- Top or bottom member of a glazed guard leaf, 494 mm wide. Eight leaves are doors, four are fixed.
- It fits between two uprights 40 mm wide. One M6 screw through each upright, on the middle line, draws it up; 16 mm of the screw enters the rail.
- It holds the edge of a 5 mm pane in a rubber channel that is 8 mm thick when squeezed.
- On the doors, the actuator of a safety switch is screwed to the rear face with two M5 screws 28 mm apart, centred 50 mm from the end nearest the handle. Doors open left or right.
- The switch holds with 30 N, and doors get slammed.
- Panes must be replaceable.
- Wiped daily. 288 a year.

One section has to grip a pane, take a screw in its end and look clean from outside. A closed 40 × 40 mm aluminium profile with a single glazing slot does all three. The slot is 8 mm wide for the squeezed rubber and 10 mm deep, so an 8 mm lap of the pane leaves 2 mm for the rubber behind its edge.

A solid core on the profile's axis, 11 mm square, is tapped M6 at both ends. Undoing those screws frees the pane.

The length is 494 − 2 × 40 = 414 mm. Actuator holes are drilled 50 mm from both ends, on the same face. So one rail serves left and right doors, top and bottom, and the fixed leaves too, where the holes stay unused. These M5 screws pass the 2.5 mm wall and bite 6 mm into the core.

With 288 a year of one length, the saw stop is set once per batch.

A plain bar could take neither its uprights' screws nor the actuator. So the rail has an M6 thread 18 mm deep on the axis at each end, and four M5 threads 22 mm deep on the middle line of the rear face, 36 and 64 mm from each end.

The model, in CadQuery:

```python
"""Door rail, stood on end: its length runs up Z from one end, its glazing slot faces +X and its rear face -Y."""

import cadquery as cq

SIDES = (-1, 1)
PITCH = {3: 0.5, 4: 0.7, 5: 0.8, 6: 1, 8: 1.25, 10: 1.5, 12: 1.75, 14: 2, 16: 2, 20: 2.5}
TUBE = 80
BAY = 1080
OPENING = BAY - TUBE
PROFILE, PROFILE_WALL, PROFILE_CORE, SLOT, SLOT_DEEP = 40, 2.5, 11, 8, 10
GAP = 4
LEAF_W = (OPENING - 3 * GAP) / 2
RAIL_L = LEAF_W - 2 * PROFILE


def bore(spot, way, d, depth):
    """A tapped hole into the work from spot, against way, with its deeper core hole."""
    pitch = PITCH[d]
    core, floor = round(d - pitch + 0.01, 1), depth + 2 * pitch
    half = [(0, 0), (d, 0), (d, -depth), (core, -depth), (core, -floor), (0, -floor - 0.3 * core)]
    tool = cq.Workplane("XZ").polyline([(w / 2, z) for w, z in half]).close().revolve(360, (0, 0), (0, 1))
    return cq.Workplane(obj=tool.val().moved(cq.Location(cq.Plane(origin=spot, normal=way))))


HOLES = [((0, 0, z), (0, 0, way), 6, 18) for z, way in ((0, -1), (RAIL_L, 1))]  # for the uprights' screws
HOLES += [((0, -PROFILE / 2, z), (0, -1, 0), 5, 22) for z in (36, 64, RAIL_L - 64, RAIL_L - 36)]  # for the actuator, at either end


def door_profile(length):
    """Closed 40 x 40 section with a screw core on four webs, and a glazing slot toward +X."""
    half, inner, core, web = PROFILE / 2, PROFILE / 2 - PROFILE_WALL, PROFILE_CORE / 2, 2
    cheek = SLOT / 2 + PROFILE_WALL
    body = cq.Workplane("XY").rect(PROFILE, PROFILE).extrude(length).edges("|Z").chamfer(1)
    body = body.cut(cq.Workplane("XY").center(half - SLOT_DEEP / 2, 0).rect(SLOT_DEEP, SLOT).extrude(length))
    for s in SIDES:
        corners = [(inner, s * cheek), (inner, s * (inner - web)), (cheek + web, s * cheek)]
        body = body.cut(cq.Workplane("XY").polyline(corners).close().extrude(length))
    void = (
        cq.Workplane("XY")
        .polyline([(core, web - core), (inner, web - inner), (inner, inner - web), (core, core - web)])
        .close()
        .extrude(length)
    )
    for angle in (90, 180, 270):
        body = body.cut(void.rotate((0, 0, 0), (0, 0, 1), angle))
    return body


piece = door_profile(RAIL_L)
for hole in HOLES:
    piece = piece.cut(bore(*hole))

result = piece
```
